- Needed: 5,000 a year, one for each quadcopter frame.
- Stops a strapped battery of up to 0.6 kg from sliding on a flat carbon plate. The battery presses with up to 44 N.
- Datum: craft centre, x to the rear, in mm. The pad is stuck to the plate's top face.
- Screw heads, 5.7 mm across and 1.65 mm high, stand on that face at (±29.5, ±12) and (69.5, ±12). The battery must not rest on them.
- The strap passes through two openings in the plate, within x = -11 to 23 and y = ±4 to ±17. The plate's other windows should stay open too, for weight.
- Sun, rain, dust and wet grass.

Grip in the wet calls for a soft, studded face, and sun and rain call for a rubber that weathers well: EPDM. The pad is pressed in a two-plate mould. The cavity forms the studs and windows in one go, and the flat plate leaves a smooth face for the adhesive.

At 2 mm thick, the pad holds the battery 0.35 mm above the screw heads. Its outline is notched round the heads, with at least 0.6 mm of room.

Two sets of vee grooves cross at right angles, diagonally to the craft, at 1.5 mm pitch. Each groove is 0.6 mm wide and 0.4 mm deep, which leaves studs with flat tops 0.9 mm square and gives water somewhere to go. The windows match the plate's, so the strap passes straight through.

CAD program (CadQuery, mm):

```python
"""Battery pad."""

import math
import cadquery as cq

STANDOFF_X = 29.5
BAY_L = 40.0
END_X = STANDOFF_X + BAY_L
WINGS = [(-15.3, 20.5, 5), (-2, 17.2, 38), (15.2, 22.8, 5)]  # where the battery lies
FRONT_WINDOW = [(-26, 4, 1), (-7.5, 4, 1), (-20, 12.6, 1)]
STRAP_WINDOW = [(-10.7, 13, 1), (-1, 4.3, 5), (13, 4.3, 6), (22.8, 12, 1.2), (15.5, 16.6, 1.5), (3, 12.6, 50)]
CENTRE_WINDOW = [(16.8, 0, 1), (25.3, 5.4, 2.5), (44, 0, 1.6)]
REAR_WINDOW = [(34.5, 9.6, 1), (44.5, 3.9, 6), (58.5, 3.9, 2), (63.3, 9.6, 1.2)]
PAD_T, GRID_PITCH, GRID_DEPTH, GRID_GROOVE_W = 2.0, 1.5, 0.4, 0.6
PAD_OUTLINE = [
    (-33.8, 0, 4), (-30, 8.2, 3), (-25.6, 8.8, 1.5), (-24.8, 17, 4),  # nose, between the screws
    *WINGS, (25.3, 16.8, 5),
    (26.1, 8.5, 2.8), (31.9, 8.5, 3), (35.2, 15.3, 4),  # notch for a screw
    (65.3, 15.3, 2.5), (65.8, 9.3, 1.5), (69.5, 8, 1), (69.7, 5, 1), (63.8, 0, 2),  # tail
]


def mirrored(corners):
    """The same corners on the other side of the centre line."""
    return [(x, -y, r) for x, y, r in reversed(corners)]


def symmetric(half):
    """All corners of an outline, from those of one half."""
    return half + mirrored([corner for corner in half if corner[1]])


def profile(corners):
    """A closed outline with each corner rounded to its radius."""
    points = [(x, y) for x, y, r in corners]
    outline = cq.Sketch().polygon([*points, points[0]])
    for x, y, r in corners:
        outline = outline.reset().vertices(cq.NearestToPointSelector((x, y, 0))).fillet(r)
    return outline.reset()


def battery_windows():
    """The lattice of the top plate and the pad."""
    sides = [FRONT_WINDOW, STRAP_WINDOW, REAR_WINDOW]
    return [profile(corners) for corners in [symmetric(CENTRE_WINDOW), *sides, *map(mirrored, sides)]]


count = 2 * math.ceil(END_X / GRID_PITCH)
groove = [(-GRID_GROOVE_W, GRID_DEPTH), (0, -GRID_DEPTH), (GRID_GROOVE_W, GRID_DEPTH)]
grooves = cq.Sketch().rarray(GRID_PITCH, 1, count, 1).polygon([*groove, groove[0]]).reset()

pad = (
    cq.Workplane("XY")
    .placeSketch(profile(symmetric(PAD_OUTLINE)))
    .extrude(PAD_T)
    .cut(cq.Workplane("XY").placeSketch(*battery_windows()).extrude(PAD_T))
)
for side in (1, -1):  # two sets of vee grooves leave the diamond studs
    pad = pad.cut(
        cq.Workplane(cq.Plane(origin=(0, 0, PAD_T), xDir=(1, side, 0), normal=(side, -1, 0)))
        .workplane(offset=-END_X)
        .placeSketch(grooves)
        .extrude(2 * END_X)
    )

result = pad
```
